The front end of a mixing shaft needs a running surface. Measure everything forward from the end of the shaft's tube.

The tube is bored 53.5 mm, 25 mm deep, and this part is welded into it. A splash disc with a 53.8 mm bore sits on it from 24 to 28 mm and is welded on too. It then passes a 58 mm hole in an end plate, from 40 to 45 mm. The bearing is a polymer bush, bore 40.1 mm, from 57 to 99 mm. The upright rod of a level probe crosses the axis from 170 to 186 mm; the probe can be taken off.

In work the shaft is thrust backwards. It must not wander forward by more than 10 mm, yet welded lengths scatter by a few millimetres. The bush wants grease through an M8 x 1 nipple that can be reached from the front. Side load is 2.4 kN at 254 rpm, with water and mortar about. 300 a year.

Wet mortar would rust a plain steel running surface whenever the shaft lies about after washing, so this is turned from 304 stainless bar, which also welds to the tube.

The first 74 mm are 53.4 mm in diameter: 25 mm in the tube, then on through disc and end plate. There it steps down to 39.9 mm for the bush. The shoulder stands 8 mm short of the bush. The welded lengths may scatter by 2 mm one way before the shaft can wander more than 10 mm, and by 8 mm the other way before it binds. Over the bush's 42 mm the load presses with only 1.4 MPa.

The running part is 83 mm long, so its end stands in front of the bearing and the nipple can be reached once the level probe is off; with the probe on, only 27 mm stay free in front of the nipple, too little for a straight grease coupler. Left bare, this end turns 33 mm in front of the bush, with the nipple 10 mm further still, and can catch a sleeve. So the bearing's designer is asked for a fixed cap over it, screwed on, 50 mm in bore and reaching to 160 mm from the tube's end, which comes off for greasing with the machine unplugged. Even when the shaft has run 8 mm forward, against the bush, the nipple ends at about 150 mm, and the probe's rod begins at 170 mm, so the cap clears both. Without the cap the shaft must not run. From its M8 x 1 thread a 7 mm bore leads back to a 4 mm cross hole, 80 mm from the tube's end and thus near the middle of the bush.

The model, in OpenSCAD:

```openscad
// Journal. z = 0 is its rear end, 25 mm inside the tube, and z points forward.
// Grease goes in at its front end and out under the bush; its shoulder stops
// the shaft from running forward, with end play for the welded lengths.

$fn = 96;

SEAT_D = 53.5;
JOURNAL_L = 157;
JOURNAL_D = 39.9;
JOURNAL_RUN = 83;
GREASE_L = 52;

PLUG_D = SEAT_D - 0.1;

// [diameter, z] points
profile = [
    [0, 0],
    [PLUG_D, 0],
    [PLUG_D, JOURNAL_L - JOURNAL_RUN],
    [JOURNAL_D, JOURNAL_L - JOURNAL_RUN],
    [JOURNAL_D, JOURNAL_L - 2],
    [JOURNAL_D - 4, JOURNAL_L],
    [8, JOURNAL_L],  // M8 x 1
    [8, JOURNAL_L - 10],
    [7, JOURNAL_L - 10],
    [7, JOURNAL_L - GREASE_L - 6],
    [0, JOURNAL_L - GREASE_L - 8.1],
];

module journal() {
    rotate_extrude()
        polygon([for (p = profile) [p[0] / 2, p[1]]]);
}

module grease_hole() {
    translate([0, 0, JOURNAL_L - GREASE_L])
        rotate([0, 90, 0])
            cylinder(d = 4, h = 2 * JOURNAL_D, center = true);
}

difference() {
    journal();
    grease_hole();
}
```
